The two headlamps of a toy motorbike are unlit, but they should look like glass. We need the clear blue front, 200,000 a year.

It closes the open end of a round holder, 15.8 mm across. With the centre of that end as datum:
- four round seats, 4.77 mm across and 2.1 mm deep, lie at 4 mm to each side and 4 mm up and down. The holder is hollow there, with a boss 7.3 mm across in the middle and a 1.3 mm wall, which the seats break through in gaps 4 mm wide, so each holds a stud on only about a quarter of its round;
- the end of a cross axle, 4.75 mm across, stands 1.35 mm out of the middle;
- the lamp's rim, around and just behind, is open 25 mm across.

The lamp is at the front of a 380 g machine that may fall 0.75 m onto a hard floor. The lens may come off, but it must not splinter. A child presses it in and pulls it off again with less than 35 N.

Clear, and safe in a fall: that points to polycarbonate. Acrylic is as clear but breaks into sharp pieces.

Four studs of 4.8 mm press into the seats with 0.03 mm of interference. They are 1.8 mm long, so they don't touch the bottom. Each is a tube with a wall of 1.05 mm, which gives more easily than a solid peg and avoids a sink mark in the visible face. I estimate 27 N to press the lens on, to be tested.

The disc is 16.2 mm across, just enough to cover the holder, and 2.6 mm high with a rounded shoulder. A recess 1.4 mm deep in its back takes the axle's end and leaves a 1.2 mm window.

In the mould a polished cavity forms the front, and the core forms studs and recess. The gate is on the edge, away from the face.

The part in FreeCAD (millimetres):

```python
"""Lens."""

import math

import FreeCAD as App
import Part
from FreeCAD import Vector

PITCH = 8
STUD_D = 4.8
STUD_L = 1.8
LENS_R = 8.1
LENS_H = 2.6
LENS_T = 1.2
STUDS = [(x * PITCH / 2, y * PITCH / 2) for x in (-1, 1) for y in (-1, 1)]

r, edge = LENS_R, 1
arc_r = 6

outline = Part.makePolygon([
    Vector(r - 4, 0, LENS_H),
    Vector(0, 0, LENS_H),
    Vector(0, 0, LENS_H - LENS_T),
    Vector(2.8, 0, LENS_H - LENS_T),
    Vector(3.1, 0, 0),
    Vector(r, 0, 0),
    Vector(r, 0, edge),
])

# The arc bulges outwards from the rim to the flat top
start = Vector(r, 0, edge)
end = Vector(r - 4, 0, LENS_H)
chord = end - start
rise = arc_r - math.sqrt(arc_r**2 - (chord.Length / 2) ** 2)
outward = Vector(chord.z, 0, -chord.x).normalize()
middle = (start + end) * 0.5 + outward * rise
arc = Part.Arc(start, middle, end).toShape()

profile = Part.Face(Part.Wire(outline.Edges + [arc]))
lens = profile.revolve(Vector(0, 0, 0), Vector(0, 0, 1), 360)

studs = []
for x, y in STUDS:
    base = Vector(x, y, -STUD_L)
    stud = Part.makeCylinder(STUD_D / 2, STUD_L, base)
    bore = Part.makeCylinder(STUD_D / 2 - 1.05, STUD_L, base)
    studs.append(stud.cut(bore))

result = lens.multiFuse(studs).removeSplitter()
Part.show(result)
```
